- Job: end wall of the electronics bay in a delivery robot. It ties the bay's side walls together and lets cooling air and cables through. One stands at each end; 600 a year.
- Datum: top of the chassis plate, on the robot's centre line.
- Side walls: inner faces 294 mm apart, 3 mm thick. Each has a notch in its end, 3 mm deep and 30.25 mm high, centred 120 mm up.
- Above: the side walls' flanges, underside 169 mm up.
- Fan, at one end only: 80 mm square, 76 mm bore, four M4 fixings on a 71.5 mm square, centred 116 mm up. At the other end air enters, and a few leads leave, at the same place.
- Cables up to 9 mm thick pass on both sides, 57 to 127 mm from the centre line and 48 to 95 mm up.
- Indoor air; the bay's frame is welded and painted.

Both ends need a wall with an air opening and two cable openings, so I make one piece for both. At the fan's end the 76 mm hole matches its bore; at the other it is the inlet.

It is 3 mm mild steel, laser cut and left flat, because it is welded to the plate and the side walls. A 30 mm high tab on each side fills the wall's notch and sets the height without a jig. The sheet is 165 mm high, which leaves 4 mm under the flanges.

The cable openings are 76 x 56 mm with 10 mm corners, round enough for a rubber edging strip. They are centred 92 mm out and 70 mm up, and about 22 mm of sheet remains between each and the fan's hole. The four fan holes are 5.4 mm, drilled for M4 clinch nuts, so the fan is screwed on from one side.

The model, in build123d:

```python
"""Bulkhead, drawn lying flat: y runs up the wall from the top of the chassis plate. PLATE_Z, PORT_Z and FAN_Z count from the floor."""

from functools import cache
from build123d import *

MEDIUM = 3
PLATE_Z = 200
TAB_W = 30
RISER_X = 150
BULKHEAD_H = 165
BULKHEAD_TAB_Z = 120
PORT, PORT_X, PORT_Z = (76, 56, 10), 92, 270  # cable windows in the bulkheads
FAN_PITCH = 71.5
FAN_BORE = 76
FAN_Z = 316
ON_EDGE = (Align.CENTER, Align.MIN)


def grid(xs, ys):
    return [(x, y) for x in xs for y in ys]


def pair(v):
    return (-v, v)


CLINCH_HOLE = {4: 5.4, 5: 6.4, 6: 8.7}


@cache
def make_bulkhead():
    with BuildPart() as bulkhead:
        with BuildSketch():
            Rectangle(2 * (RISER_X - MEDIUM), BULKHEAD_H, align=ON_EDGE)
            with Locations((0, BULKHEAD_TAB_Z)):
                Rectangle(2 * RISER_X, TAB_W)
            with Locations(*grid(pair(PORT_X), [PORT_Z - PLATE_Z])):
                RectangleRounded(*PORT, mode=Mode.SUBTRACT)
            with Locations((0, FAN_Z - PLATE_Z)):
                Circle(FAN_BORE / 2, mode=Mode.SUBTRACT)
                with GridLocations(FAN_PITCH, FAN_PITCH, 2, 2):
                    Circle(CLINCH_HOLE[4] / 2, mode=Mode.SUBTRACT)
        extrude(amount=MEDIUM)
    return bulkhead.part


result = make_bulkhead()
```
